Pupils lock the fittings of a laboratory stand by hand, with a screw that needs a grip.

- The screw is an ISO 4017 M6 x 35. Its hexagon head is 10 mm across flats and 4 mm high. The grip must never turn on it.
- Torque: up to 1 N m, by finger and thumb.
- When locked, the underside of the head stands 14 mm from the threaded lug at the nearest. The grip must stay clear of the lug.
- Diameter 32 mm at most, since it passes close over the stand's base.
- It is wiped with water and 70% ethanol, at 5 to 60 °C.
- 120,000 are needed a year.

Phenolic is pressed straight over the screw's head. The hexagon then carries the torque, and no glue or pin is needed. Phenolic also bears the ethanol.

The grip is a star of five round lobes, 27 mm across. At 1 N m, finger and thumb each push with about 1,000 / 27 = 37 N, and the valleys keep them from slipping. The star is 7 mm thick, which leaves 3 mm of phenolic over the head.

Below it a hub runs 7 mm down the screw and supports it where it leaves the head. That uses half of the 14 mm and keeps 7 mm clear of the lug. The hub widens from 12.5 to 14 mm toward the star and blends into it with a 1.5 mm radius.

The mould parts under the lobes. Their sides have 1.5 degrees of draft and the top edge is rounded, so the knob leaves the cavity freely and is kind to the hand.

The part in CadQuery (millimetres):

```python
"""Knob."""

import math

import cadquery as cq

SCREW_D = 6
SCREW_L = 35
SCREW_AF = 10
SCREW_HEAD = 4
LOBES, LOBE_R, KNOB_R, VALLEY_R = 5, 5.5, 13.5, 1.5
GRIP_H, GRIP_EDGE = 7, 1.5
HUB_H, HUB_D, HUB_ROOT_D, HUB_BLEND = 7, 12.5, 14, 1.5
DRAFT, SCREW_CHAMFER = 1.5, 0.6


def make_knob_screw():
    shank = (
        cq.Workplane("XY")
        .circle(SCREW_D / 2)
        .extrude(-SCREW_L)
        .faces("<Z")
        .edges()
        .chamfer(SCREW_CHAMFER)
    )
    head = (
        cq.Workplane("XY")
        .polygon(6, SCREW_AF / math.cos(math.pi / 6))
        .extrude(SCREW_HEAD)
    )
    return shank.union(head)


def polar(radius, angle):
    return radius * math.cos(angle), radius * math.sin(angle)


# Valley arcs are tangent to the two lobes beside them
pitch = 2 * math.pi / LOBES
lobe_pos = KNOB_R - LOBE_R
valley_pos = lobe_pos * math.cos(pitch / 2) + math.sqrt(
    (LOBE_R + VALLEY_R) ** 2 - (lobe_pos * math.sin(pitch / 2)) ** 2
)
valley_x, valley_y = polar(valley_pos, pitch / 2)
blend = LOBE_R / (LOBE_R + VALLEY_R)
tangent_x = lobe_pos + (valley_x - lobe_pos) * blend
tangent_y = valley_y * blend
tangent_r = math.hypot(tangent_x, tangent_y)
tangent_a = math.atan2(tangent_y, tangent_x)

star = cq.Workplane("XY").moveTo(tangent_x, -tangent_y)
for i in range(LOBES):
    a = i * pitch
    star = star.threePointArc(
        polar(KNOB_R, a), polar(tangent_r, a + tangent_a)
    ).threePointArc(
        polar(valley_pos - VALLEY_R, a + pitch / 2),
        polar(tangent_r, a + pitch - tangent_a),
    )

grip = (
    star.close()
    .extrude(GRIP_H, taper=DRAFT)
    .faces(">Z")
    .edges()
    .fillet(GRIP_EDGE)
)

hub = (
    cq.Workplane("XZ")
    .polyline([(0, 0), (HUB_ROOT_D / 2, 0), (HUB_D / 2, -HUB_H), (0, -HUB_H)])
    .close()
    .revolve(360, (0, 0), (0, 1))
)

knob = (
    grip.union(hub)
    .edges(cq.selectors.NearestToPointSelector((0, 0, 0)))
    .fillet(HUB_BLEND)
    .cut(make_knob_screw())
)

result = knob
```
